The right end of a moving gantry carries a motor and the end of a beam, which need a cover against dust and fingers. This part is its front, top and rear. Distances: inward from the cover's outer face, y from the beam's front face, heights from the floor.

- Outer side plate: the first 2 mm, welded on. The seam stops 100 mm above the base plate.
- Inner cover: 243 inward up to 826 high, 170 inward above that.
- Beam end: y = -58 to 201, up to 1120 high. Motor: y = 340 to 470, up to 984.
- Base plate: ends at y = -63 and 498, 677 to 697 high, with M5 threads in both ends, 39 and 207 inward, 690 high.
- Bellows cover the rail before and behind the gantry. Their steel end frames, 2 mm thick, lie on the outside of this part and are held by the same M5 screws.
- A trim strap is screwed to the front with M6, 103 inward, 780 and 1080 high.
- The rail below is 658 high.
- Braking reaches 2.4 g. Yearly number: 200.

Beam end and motor differ by 136 mm in height, so the cover steps down behind the beam: 1125 mm high at the front and 992 over the motor. One strip of 2 mm DC01 with four folds makes front, both tops and rear without a seam. It weighs about 4.3 kg. With the side plate and the strap, nearly 10 kg hang on its screws, or about 230 N at 2.4 g.

The outside corners have R12. Over the inner cover's step the strip is cut back from 241 to 168 mm wide.

Front and rear run down past the base plate as aprons and end at 662 mm, 4 mm above the rail. They stand 561 mm apart, which is just the plate's length, so they must spring onto its ends; that is why the side plate's seam stops 100 mm above it. Two holes of 6.6 mm in each apron take M5 screws into the plate's ends, which leaves play for setting the cover. Two more in the front hold the strap.

The part in build123d (millimetres):

```python
"""Right cover wrap."""

import math
from build123d import *

UP = (0, 0, 1)
FRONT = (0, -1, 0)
REAR = (0, 1, 0)
RIGHT = (1, 0, 0)
CUT = Mode.SUBTRACT
CLEAR = {3: 3.4, 4: 4.5, 5: 5.5, 6: 6.6, 8: 9, 10: 11}
SKIN = 2
COVER_Y, COVER_Z, COVER_X, COVER_R = (-65, 215, 500), (826, 992, 1125), (864, 937, 1107), 12
STRAP_X = (942, 1066)
STRAP_SCREW_Z = (780, 1080)
APRON_Z = 662
Y_FRAME_SCREWS = [(-84, 690), (84, 690)]
Y_BELLOWS_X = 984


def outline(points):
    """A closed sketch through (u, v), rounded where a point has a third number."""
    with BuildSketch() as sketch:
        Polygon(*[p[:2] for p in points], align=None)
        for radius in sorted({p[2] for p in points if len(p) == 3}):
            spots = [p[:2] for p in points if p[2:] == (radius,)]
            fillet([v for v in sketch.vertices() if any(math.dist((v.X, v.Y), s) < 1e-4 for s in spots)], radius)
    return sketch.sketch


def folded(points, t):
    """Section of a folded sheet. The points follow one face, the metal lies to their left; a third number is the inside radius (else t)."""
    ways = [(Vector(*b[:2]) - Vector(*a[:2])).normalized() for a, b in zip(points, points[1:])]
    face, back = [], []
    for p, before, after in zip(points, ways[:1] + ways, ways + ways[-1:]):
        mitre = (before + after) * (t / (1 + before.dot(after)))
        turn, r = before.cross(after).Z, p[2] if len(p) == 3 else t
        radii = [(), ()] if abs(turn) < 1e-6 else [(r + t,), (r,)][::1 if turn > 0 else -1]
        face.append((p[0], p[1], *radii[0]))
        back.append((p[0] - mitre.Y, p[1] + mitre.X, *radii[1]))
    return outline(face + back[::-1])


def pad(sketch, axis, start, end, mode=Mode.ADD):
    """Extrudes a sketch along an axis. It is drawn in the other two: (y, z), (x, z) or (x, y)."""
    plane, way = {"x": (Plane.YZ, RIGHT), "y": (Plane.XZ, REAR), "z": (Plane.XY, UP)}[axis]
    extrude(Pos(Vector(way) * min(start, end)) * (plane * sketch), amount=abs(end - start), dir=way, mode=mode)


def block(x, y, z, mode=Mode.ADD):
    with Locations((min(x), min(y), min(z))):
        Box(abs(x[1] - x[0]), abs(y[1] - y[0]), abs(z[1] - z[0]), align=Align.MIN, mode=mode)


def spots(way, level, points):
    """Places on the face at that level which looks toward way; the points give its other two coordinates."""
    k = [abs(c) for c in way].index(1)
    return [Plane((*p[:k], level, *p[k:]), x_dir=REAR if k == 0 else RIGHT, z_dir=way).location for p in points]


def holes(d, depth, places):
    with Locations(*places):
        Cylinder(d / 2, depth, align=(Align.CENTER, Align.CENTER, Align.MAX), mode=CUT)


def to_side(side):
    """Handed pieces are drawn for the right side, and mirrored for the left."""
    if side < 0:
        mirror(about=Plane.YZ, mode=Mode.REPLACE)


def cover_profile(bottom, r):
    (front, step, rear), (_, low, top) = COVER_Y, COVER_Z
    return [(rear, bottom), (rear, low, r), (step, low, SKIN), (step, top, r), (front, top, r), (front, bottom)]


side = 1

inner, upper, outer = (x - COVER_X[2] for x in COVER_X)
with BuildPart() as wrap:
    pad(folded(cover_profile(APRON_Z, COVER_R - SKIN), SKIN), "x", inner, outer - SKIN)
    block((inner, upper), COVER_Y[::2], COVER_Z[::2], CUT)
    for way, y in ((FRONT, COVER_Y[0]), (REAR, COVER_Y[2])):
        holes(CLEAR[6], SKIN, spots(way, y, [(Y_BELLOWS_X + x - COVER_X[2], z) for x, z in Y_FRAME_SCREWS]))
    holes(CLEAR[6], SKIN, spots(FRONT, COVER_Y[0], [(sum(STRAP_X) / 2 - COVER_X[2], z) for z in STRAP_SCREW_Z]))
    to_side(side)

result = wrap.part
```
